- Left wall of a tracked chassis: it joins deck, motor, idler and four sprung wheel arms. 1,000 a year.
- Datum: outer face, y rearward from the middle, z up from the pivots.
- Arm pivots: M4 screws at y = -57.5, -10.5, 36.5 and 83.5. Round each, a 16 mm thrust washer lies between the arm and the outer face.
- Above each pivot, a 5 mm stop pin on a 15 mm radius swings from plumb to 26 degrees rearward, and must be stopped at both ends.
- Each spring's fixed end: 31 ahead of its pivot, 28 above; riveted post with a 2.6 mm neck.
- Gear motor inside: shaft at y = 121.5, z = 14, boss 9 mm; three M3 screws on a 27 mm circle centred at y = 114.5, one of them foremost.
- A 25 mm motor should also fit there: two M3, 17 apart.
- Idler: M4 screw, adjustable from y = -111.5 to -116.5, z = 14.
- The deck rests at z = 48. Four posts with 4.24 mm press spigots hang 11 mm inboard, at y = ±33.5 and ±63.5.
- Knock: 90 N upward, 27 mm outboard of a pivot.

Nearly everything here is a hole in one upright plane, plus a level seat for the deck. That makes it a laser-cut sheet with one fold: 2 mm aluminium 5052-H32, anodised.

The knock bends the sheet above a pivot. With the 47 mm pitch less about 12 mm for the stop window, the stress is 6 x 90 x 28 / (35 x 4) = 108 MPa, against a yield of about 190. The rearmost pivot lies just beyond the flange's end, so the sheet sees more there, which is to be tested.

The flange is 18 mm wide and turns inward, which stiffens the top edge. Its 4.2 mm holes are reamed, because the posts' spigots are pressed into them.

The web is 262 mm long. Its lower edge drops in a 9 mm radius lobe round each pivot. The stop windows are curved slots 6 mm wide, and their ends stop the pin at 0 and 26 degrees.

The front end repeats the motor's holes. The idler's slot runs into the shaft hole there, so the idler needs wide washers to bridge it.

The part in FreeCAD (millimetres):

```python
"""Left side plate. Outer face on z = 0, flange toward -z. Here x runs rearward and y up: they are the brief's y and z."""

import math
import FreeCAD as App
import Part
from FreeCAD import Vector

SHEET = 2
BEND_R = 2
M3_CLEAR = 3.4
M4_CLEAR = 4.3
ARM_SWING = 26
ARM_PITCH = 47
FIRST_PIVOT = -57.5
STOP_R = 15
ANCHOR = (-31, 28)  # from its arm's pivot
STOP_D = 5
RIVET_D = 2.6
PIVOTS = [FIRST_PIVOT + k * ARM_PITCH for k in range(4)]
FRAME_HALF, PLATE_TOP, FLANGE_HALF, FLANGE_W, LOBE_R = 75.5, 48, 82, 18, 9
PLATE_END = ((FLANGE_HALF, 36, 4), (123, 36, 9), (131, 18, 15), (131, 1, 8), (104, -12, 15), (76, 0, 0))  # corners and their radii
AXIS_UP, MOTOR_Y, SHAFT_OFFSET, MOTOR_BOLT_R, SMALL_MOTOR_BOLTS = 14, 114.5, 7, 13.5, 17
SHAFT_HOLE_D, SMALL_BOSS_D, STOP_WINDOW_W = 11, 7.2, 6
IDLER_SLOT = (111.5, 116.5)  # takes up 9 mm of track, nearly one link's length, and keeps the idler out of the first wheel's swing, also under load
MOTOR_BOLTS = [(MOTOR_BOLT_R * math.cos(a), MOTOR_BOLT_R * math.sin(a)) for a in (math.pi / 3, math.pi, -math.pi / 3)]
POST_X = 64.5
POST_YS = (-63.5, -33.5, 33.5, 63.5)
SPIGOT_HOLE_D = 4.2


def rounded_polygon(corners):
    """A face through corners (x, y, radius), which run anticlockwise."""
    points = [Vector(x, y, 0) for x, y, _ in corners]
    bends = []  # start, middle and end of each corner's arc
    for k, (x, y, radius) in enumerate(corners):
        p = points[k]
        if not radius:
            bends.append((p, p, p))
            continue
        back = (points[k - 1] - p).normalize()
        ahead = (points[(k + 1) % len(points)] - p).normalize()
        half = back.getAngle(ahead) / 2
        tangent = radius / math.tan(half)
        inward = (back + ahead).normalize()
        middle = p + inward * (radius / math.sin(half) - radius)
        bends.append((p + back * tangent, middle, p + ahead * tangent))
    edges = []
    for k, (start, middle, end) in enumerate(bends):
        if corners[k][2]:
            edges.append(Part.Arc(start, middle, end).toShape())
        edges.append(Part.LineSegment(end, bends[(k + 1) % len(bends)][0]).toShape())
    return Part.Face(Part.Wire(edges))


def through(face):
    """A cutter through the web, from a face on z = 0."""
    return face.translated(Vector(0, 0, -2 * SHEET)).extrude(Vector(0, 0, 3 * SHEET))


def hole(x, y, diameter):
    """A round cutter through the web."""
    return Part.makeCylinder(diameter / 2, 3 * SHEET, Vector(x, y, -2 * SHEET))


def side_web(top):
    """The upright web of a side plate, up to that height. Both ends have the motor's holes."""
    rear = [*reversed(PLATE_END), (FLANGE_HALF, top, 0)]
    outline = rounded_polygon(rear + [(-x, y, r) for x, y, r in reversed(rear)])
    web = outline.extrude(Vector(0, 0, -SHEET))
    lobes = []
    for y in PIVOTS:
        lobe = Part.makeCylinder(LOBE_R, SHEET, Vector(y, 0, -SHEET))
        lobe.rotate(Vector(y, 0, 0), Vector(0, 0, 1), 90)  # seam inside the plate
        lobes.append(lobe)
    web = web.fuse(lobes).removeSplitter()
    lobe_roots = []
    for e in web.Edges:
        c = e.CenterOfMass
        if abs(c.z + SHEET / 2) < 1e-4 and c.y > -LOBE_R + 0.1 and any(abs(math.hypot(c.x - y, c.y) - LOBE_R) < 1e-4 for y in PIVOTS):
            lobe_roots.append(e)
    web = web.makeFillet(2, lobe_roots)

    holes = []
    for end in (1, -1):
        holes.append(hole(end * (MOTOR_Y + SHAFT_OFFSET), AXIS_UP, SHAFT_HOLE_D))
        for x, y in MOTOR_BOLTS + [(0, SMALL_MOTOR_BOLTS / 2), (0, -SMALL_MOTOR_BOLTS / 2)]:
            holes.append(hole(end * (MOTOR_Y + x), AXIS_UP + y, M3_CLEAR))
    holes.append(hole(MOTOR_Y, AXIS_UP, SMALL_BOSS_D))  # for a 25 mm gear motor
    holes.append(through(idler_slot()))
    for y in PIVOTS:
        holes.append(hole(y, 0, M4_CLEAR))
        holes.append(hole(y + ANCHOR[0], ANCHOR[1], RIVET_D))
        holes.append(through(stop_window().translated(Vector(y, 0, 0))))
    for cutter in holes:
        web = web.cut(cutter)
    return web


def idler_slot():
    r = M4_CLEAR / 2
    right, left = -IDLER_SLOT[0], -IDLER_SLOT[1]
    low, high = AXIS_UP - r, AXIS_UP + r
    return Part.Face(Part.Wire([
        Part.LineSegment(Vector(left, low, 0), Vector(right, low, 0)).toShape(),
        Part.Arc(Vector(right, low, 0), Vector(right + r, AXIS_UP, 0), Vector(right, high, 0)).toShape(),
        Part.LineSegment(Vector(right, high, 0), Vector(left, high, 0)).toShape(),
        Part.Arc(Vector(left, high, 0), Vector(left - r, AXIS_UP, 0), Vector(left, low, 0)).toShape(),
    ]))


def stop_window():
    """The arm's stop pin swings in it from end to end."""
    inset = (STOP_WINDOW_W - STOP_D) / 2 / STOP_R
    start = math.radians(90 - ARM_SWING) + inset
    end = math.radians(90) - inset
    r = STOP_WINDOW_W / 2

    def at(radius, angle, along=0):
        return Vector(radius * math.cos(angle) - along * math.sin(angle), radius * math.sin(angle) + along * math.cos(angle), 0)

    middle = (start + end) / 2
    inner, outer = STOP_R - r, STOP_R + r
    return Part.Face(Part.Wire([
        Part.Arc(at(outer, start), at(outer, middle), at(outer, end)).toShape(),
        Part.Arc(at(outer, end), at(STOP_R, end, r), at(inner, end)).toShape(),
        Part.Arc(at(inner, end), at(inner, middle), at(inner, start)).toShape(),
        Part.Arc(at(inner, start), at(STOP_R, start, -r), at(outer, start)).toShape(),
    ]))


def flange_holes():
    """Along the plate, and inward from its outer face."""
    return [(y, FRAME_HALF - POST_X) for y in POST_YS]


def bent_flange(bend_z):
    """The bend and the flange, along the whole plate."""
    def at(y, z):
        return Vector(-FLANGE_HALF, y, z)

    centre = -SHEET - BEND_R
    diagonal = math.sqrt(0.5)
    outer, inner = BEND_R + SHEET, BEND_R
    profile = Part.Wire([
        Part.Arc(at(bend_z, 0), at(bend_z + outer * diagonal, centre + outer * diagonal), at(PLATE_TOP, centre)).toShape(),
        Part.LineSegment(at(PLATE_TOP, centre), at(PLATE_TOP, -FLANGE_W)).toShape(),
        Part.LineSegment(at(PLATE_TOP, -FLANGE_W), at(PLATE_TOP - SHEET, -FLANGE_W)).toShape(),
        Part.LineSegment(at(PLATE_TOP - SHEET, -FLANGE_W), at(PLATE_TOP - SHEET, centre)).toShape(),
        Part.Arc(at(PLATE_TOP - SHEET, centre), at(bend_z + inner * diagonal, centre + inner * diagonal), at(bend_z, -SHEET)).toShape(),
        Part.LineSegment(at(bend_z, -SHEET), at(bend_z, 0)).toShape(),
    ])
    return Part.Face(profile).extrude(Vector(2 * FLANGE_HALF, 0, 0))


bend_z = PLATE_TOP - SHEET - BEND_R
plate = side_web(bend_z).fuse(bent_flange(bend_z)).removeSplitter()
for y, inward in flange_holes():
    plate = plate.cut(Part.makeCylinder(SPIGOT_HOLE_D / 2, SHEET + 2, Vector(y, PLATE_TOP + 1, -inward), Vector(0, -1, 0)))

result = plate
Part.show(result)
```
